The undriven end of a vacuum cleaner's brush roller needs a piece that centres a steel pin in the hollow core. 60,000 a year. Distances run outward from the core's end face, along the roller's axis, in mm.

- Core: 23 across, with an eight-sided bore 15.6 across flats at the end face, narrowing inward by 0.6 degrees per side.
- Pin: 3.97 across. It enters from the core's side; its head, 7 across, rests at -9, and its tip stands at 10.
- Fixed bearing: a bronze bush, 4 x 8, in a plate. Both faces lie at 2.5. The roller may run against the bush, but must not rub on the plate.
- Load 10 N across the pin at 1,000 rpm. Neither pin nor core may work loose.

The core's bore sets the form: an eight-sided plug, 9 mm deep, with the same 0.6 degrees of draft. It is 15.68 mm across flats at the root, 0.08 mm over the bore, so it tightens as it is pressed home. A flange 2 mm thick stops it on the core's end face.

The pin's bore is 3.93 mm, a press of 0.04 mm, and is chamfered where the pin enters. The pin's head bears on the plug's inner end, so a pull outward cannot draw it through.

A small hub, 7 mm across, stands out to 2.4 mm. It meets the bush first, while the flange stays 0.4 mm from the plate.

A solid plug would sink as it cooled and lose its fit. A ring-shaped hollow from the inner end leaves walls of about 1.8 mm and an 8 mm core round the pin. ABS is enough for 10 N. The mould parts under the flange.

CAD program (FreeCAD, mm):

```python
"""Idle plug."""

from math import cos, pi, radians, sin, tan

import FreeCAD as App
import Part
from FreeCAD import Vector

DRAFT = 0.6
CHAMFER = 0.4
CORE_D = 23
CORE_BORE = 15.6
IDLE_PIN_D = 3.97
IDLE_PLATE = (2.5, 3.8)
PLUG_DEPTH = 9


def polar(r, angle, about=(0, 0)):
    return about[0] + r * cos(radians(angle)), about[1] + r * sin(radians(angle))


def octagon(across, z):
    points = [Vector(*polar(across / 2 / cos(pi / 8), 22.5 + 45 * k), z) for k in range(8)]
    return Part.makePolygon(points + points[:1])


def tapered(across, z0, z1, angle=DRAFT):
    """An octagonal prism with draft: the outline stands at z0 and narrows toward z1."""
    end = across - 2 * abs(z1 - z0) * tan(radians(angle))
    return Part.makeLoft([octagon(end, z1), octagon(across, z0)], True, True)


def rod(at, d, z0, z1):
    return Part.makeCylinder(d / 2, abs(z1 - z0), Vector(*at, min(z0, z1)))


def post(at, d, z0, z1, angle=DRAFT):
    """A boss or core pin, d across at z0, narrowing toward z1."""
    height = abs(z1 - z0)
    return Part.makeCone(d / 2, d / 2 - height * tan(radians(angle)), height, Vector(*at, z0), Vector(0, 0, z1 - z0))


def lead_in(at, d, z, inward):
    """The chamfer at the mouth of a bore that runs up (1) or down (-1) from z."""
    return post(at, d + 2 * CHAMFER, z, z + inward * (CHAMFER + 0.1), 45)


def roller_plug():
    """Flange and eight-sided plug of a roller end; z points away from the core."""
    flange = rod((0, 0), CORE_D + 2, 0, 2)
    return flange.fuse(tapered(CORE_BORE + 0.08, 0, -PLUG_DEPTH))


plug = roller_plug().fuse(rod((0, 0), 7, 2, IDLE_PLATE[0] - 0.1)).removeSplitter()
plug = plug.cut(post((0, 0), CORE_BORE - 3.6, -PLUG_DEPTH, 0).cut(post((0, 0), 8, 0, -PLUG_DEPTH)))
plug = plug.cut(rod((0, 0), IDLE_PIN_D - 0.04, -PLUG_DEPTH, 3))
plug = plug.cut(lead_in((0, 0), IDLE_PIN_D, -PLUG_DEPTH, 1))

result = plug.removeSplitter()
Part.show(result)
```
